- Carries a satellite antenna at the top of a rover's arch, outboard of the upright.
- Datum: the centre of the upright's top end.
- Upright: 30 x 30 mm, with an M8 thread 18 mm deep in its top.
- On its inboard face, a 20 mm crossbar ends flush with the top, and a bracket runs below it to 125 mm down. That face must stay free.
- Antenna: 58 mm square, 150 g, centred 48 mm outboard. Its two M4 screws are 68 mm apart, fore and aft, through lugs 4 mm thick; the lugs are 82 mm long overall.
- Shocks: ten times the antenna's weight.
- Full sun, dust, up to 40 °C.
- Six a year.

A flared bracket at six a year suits filament printing, and ASA stands up to sunlight.

The top is a 12 mm plate, 102 mm fore and aft and 114 mm across, so the whole antenna rests on it. Under it the body tapers down to the upright over 63 mm, which supports the overhang. Ten times 150 g at 48 mm is only 0.7 N m.

A 30.4 mm square pocket fits over the upright and stops the mount from turning. The body wraps three sides; the inboard side is open, clear of the crossbar and its bracket.

One M8 x 20 screw, sunk 5 mm, clamps 7 mm of plate and enters the upright by 13 mm. The antenna's screws go into M4 brass inserts, as threads in plastic wear. It prints upside down on its flat top.

The model, in build123d:

```python
"""Antenna mount. Origin in the top of the upright; it flares outward, along +y."""

from build123d import *

CLEAR = {3: 3.4, 4: 4.5, 5: 5.5, 6: 6.6, 8: 9}  # clearance holes, ISO 273
BIG = 30
MOUNT_ROWS = ((-63, 18, -6, 19, 3), (-42, 20, -7, 25, 5), (-22, 31, -10, 54, 13), (0, 51, -14, 100, 30))  # z, half x, y from, y to, corner
MOUNT_H, ANTENNA_OUT, ANTENNA_PITCH = 12, 48, 68
DOWN = (Align.CENTER, Align.CENTER, Align.MAX)

with BuildPart() as part:
    for z, half, y0, y1, corner in MOUNT_ROWS:
        with BuildSketch(Plane((0, (y0 + y1) / 2, z))):
            RectangleRounded(2 * half, y1 - y0, corner)
    loft()
    extrude(part.faces().sort_by(Axis.Z)[-1], MOUNT_H)
    Box(BIG + 0.4, BIG + 0.4, 70, align=DOWN, mode=Mode.SUBTRACT)
    with Locations((0, 0, MOUNT_H)):
        CounterBoreHole(CLEAR[8] / 2, 7.5, 5)
        with Locations(*[(side * ANTENNA_PITCH / 2, ANTENNA_OUT) for side in (-1, 1)]):
            Hole(2.5, 9)  # heat-set inserts M4

result = part.part
```
